- Arm that carries one side of a drone's tilting camera ball; two in each gimbal, 200 a year. Both sides use the same part.
- Datum: tilt axis; depth measured outwards from the ball's centre.
- Above: a bridge, underside 61 mm over the axis. Two M3 screws 12 mm apart and two 2 mm dowels 21 mm apart, all at depth 37.5.
- The ball's turning face ends at depth 33, its axle flange at 34.
- Bearing 12 × 21 × 5 mm. Outside it, a motor stator or encoder board 32 mm across, from depth 43; the stator is 5 mm thick, and its windings, 28 mm across, stand out 2 mm more on each face.
- A round cap, 54.5 mm inside radius, covers the arm. It needs centring and one M2.5 screw from below.
- A 3 mm stop pin sits 21.5 mm above the axis.
- From the bridge, one 1.5 mm lead runs down one arm and two down the other.
- Load: 19 N in any direction.

Bearing and stator must share one axis, so each cheek is milled from 6061-T6 plate with all bores cut from the outer side: 21.03 mm for the bearing against a 1 mm lip, a 30 mm relief, then 32.05 mm for the stator.

The plate is 6 mm thick from depth 34.5, half a millimetre clear of the axle's flange. A 36 mm ring rises to depth 48 around the stator, and its outside centres the cap.

The arm is 26 mm wide. A 5 mm slot, open at the top, leads the cables down between the two screws. Reamed dowel holes set the cheek's place on the bridge; the screws only clamp.

Sideways load is the worst: 19 N at 61 mm on the two limbs beside the slot, 21 × 6 mm in all, gives about 9 MPa. A flat 24 mm below the axis takes the cap's screw.

The model, in build123d:

```python
"""Fork cheek."""

from build123d import *

BLIND = {2: 7, 2.5: 8, 3: 9}  # depth of tapped holes
STOP_R = 21.5
STOP_HOLE = 2.97
CHEEK_IN, CHEEK_OUT, CHEEK_RING, CHEEK_W, CHEEK_D, CHEEK_FLAT, RING_D = 34.5, 40.5, 48, 26, 50, 24, 36
CHEEK_SLOT, CHEEK_SLOT_FROM, CHEEK_SCREW = 5, 27, 6
CHEEK_DOWEL = 10.5
DOWEL_PRESS = 1.98
DOWEL_DEPTH = 6
TILT_BEARING, TILT_STATOR, TILT_STACK = (12, 21, 5), 32, 43
FORK_Z = 61
CHEEK_MID = (CHEEK_IN + CHEEK_OUT) / 2


def bosses(places, d, z0, z1, on=Plane.XY, mode=Mode.ADD):
    with BuildSketch(on.offset(z0)) as rounds:
        with Locations(*places):
            Circle(d / 2)
    extrude(rounds.sketch, z1 - z0, dir=on.z_dir, mode=mode)


def holes(places, d, z0, z1, on=Plane.XY):
    bosses(places, d, z0, z1, on, Mode.SUBTRACT)


CENTRE = [(0, 0)]
CHEEK_BORES = ((19, CHEEK_IN), (TILT_BEARING[1] + 0.03, CHEEK_IN + 1), (TILT_STATOR - 2, CHEEK_OUT), (TILT_STATOR + 0.05, TILT_STACK))  # diameter, floor


def cheek_outline():
    with BuildSketch() as plate:
        Circle(CHEEK_D / 2)
        Rectangle(CHEEK_W, FORK_Z, align=(Align.CENTER, Align.MIN))
        fillet([v for v in plate.vertices() if 0 < v.Y < FORK_Z - 1 and abs(v.X) < CHEEK_W], 6)
        with Locations((0, -CHEEK_FLAT - 5)):
            Rectangle(CHEEK_D, 10, mode=Mode.SUBTRACT)
    return plate.sketch


with BuildPart() as cheek:
    extrude(Pos(0, 0, CHEEK_IN) * cheek_outline(), CHEEK_OUT - CHEEK_IN)
    bosses(CENTRE, RING_D, CHEEK_OUT, CHEEK_RING)
    for d, floor in CHEEK_BORES:
        holes(CENTRE, d, floor, CHEEK_RING)
    chamfer(cheek.edges().group_by(Axis.Z)[-1].sort_by(SortBy.LENGTH)[0], 0.4)
    with BuildSketch(Plane((0, FORK_Z, CHEEK_IN))):
        SlotOverall(2 * (FORK_Z - CHEEK_SLOT_FROM), CHEEK_SLOT, rotation=90)  # cable way
    extrude(amount=CHEEK_OUT - CHEEK_IN, mode=Mode.SUBTRACT)
    holes([(0, STOP_R)], STOP_HOLE, CHEEK_IN, CHEEK_OUT)
    holes([(x, CHEEK_MID) for x in (-CHEEK_SCREW, CHEEK_SCREW)], 3, -FORK_Z, BLIND[3] - FORK_Z, Plane.XZ)
    holes([(x, CHEEK_MID) for x in (-CHEEK_DOWEL, CHEEK_DOWEL)], DOWEL_PRESS, -FORK_Z, DOWEL_DEPTH - FORK_Z, Plane.XZ)
    holes([(0, CHEEK_MID)], 2.5, CHEEK_FLAT - BLIND[2.5], CHEEK_FLAT, Plane.XZ)

result = cheek.part
```
